- Visible band round the nose of a small outdoor robot; it hides and shields the steering gear. 300 a year.
- Datum: vehicle's middle, x to the rear, y sideways, z from the floor.
- Above it lies the deck, underside at z 328: nose at x −362, sides at y ±250, corners of radius 64. The band follows this outline.
- Behind it, side panels end at x −143.2 and need a narrow, even seam.
- It is held to the battery bay by M4 screws along x at y ±224, z 272.
- It is held to the deck by M3 screws into six tabs, parts of their own, which are spot-welded inside its top edge: at y ±100 on the nose, and at x −170 and −285 on each side. A rib of 18 × 3 mm, also welded on, stiffens the nose's lower edge.
- A lamp face of 358 × 37, corners 5, shows through the nose, centred at z 289.
- The wheels swing out below it and rise to z 222.
- It carries no payload, only knocks and hands.

The band must look like one piece and stay clear of the wheels. Its lower edge is at z 238, which leaves 16 mm over a fully raised tyre, and it is 90 mm high.

I cut it as one strip of 2 mm 5052 aluminium, a grade that bends well, and roll the two corners to an outside radius of 64 mm. Deep drawing would need a press tool for 300 pieces a year; rolling needs none.

At each rear end the strip folds inward into a flange 34 mm deep. The flange stiffens the edge, gives a clean seam of 0.8 mm to the side panel, and takes a pressed-in M4 nut, out of sight.

The lamp's window is 359.2 × 38.2 mm, so 0.6 mm is free all round the lamp's face. It leaves 20 mm of sheet above and 32 below.

The part in FreeCAD (millimetres):

```python
"""Front shell."""

import FreeCAD as App
import Part
from FreeCAD import Vector

LENGTH, WIDTH, CORNER_R = 724, 500, 64
SHELL_Z = 238
DECK_Z = 328
SHEET = 2
SEAM_X = 144
ENDS = (-1, 1)
CLINCH_HOLE = {3: 4.2, 4: 5.4, 6: 8.7}
TIE_Y, TIE_Z, SHELL_FLANGE = 224, 272, 34  # shells to the bay
LAMP_Z, LAMP_L, LAMP_H, LAMP_R, LAMP_PLAY = 289, 358, 37, 5, 0.6


def block(inset):
    """The rounded block inside the shell's outline, inset from its sides."""
    x0, x1, y = -SEAM_X - inset, -LENGTH / 2 + inset, WIDTH / 2 - inset
    body = Part.makeBox(x0 - x1, 2 * y, DECK_Z - SHELL_Z, Vector(x1, -y, SHELL_Z))
    for x, radius in ((x1, CORNER_R - inset), (x0, 2 * SHEET - inset)):
        corners = [e for e in body.Edges if e.BoundBox.ZLength > 1 and abs(e.CenterOfMass.x - x) < 0.01]
        body = body.makeFillet(radius, corners)
    return body


def shell():
    """The band round the front end, with a flange toward the bay at each side."""
    band = block(0).cut(block(SHEET))
    gap = WIDTH - 2 * SHELL_FLANGE
    band = band.cut(Part.makeBox(3 * SHEET, gap, DECK_Z - SHELL_Z, Vector(-SEAM_X - 2 * SHEET, -gap / 2, SHELL_Z)))
    for s in ENDS:
        start = Vector(-SEAM_X - 2 * SHEET, s * TIE_Y, TIE_Z)
        band = band.cut(Part.makeCylinder(CLINCH_HOLE[4] / 2, 3 * SHEET, start, Vector(1, 0, 0)))
    return band


lamp_l, lamp_h = LAMP_L + 2 * LAMP_PLAY, LAMP_H + 2 * LAMP_PLAY
lamp = Part.makeBox(2 * SHEET, lamp_l, lamp_h, Vector(-LENGTH / 2 - SHEET / 2, -lamp_l / 2, LAMP_Z - lamp_h / 2))
lamp = lamp.makeFillet(LAMP_R + LAMP_PLAY, [e for e in lamp.Edges if e.BoundBox.XLength > 1])

front = shell().cut(lamp)

result = front
Part.show(result)
```
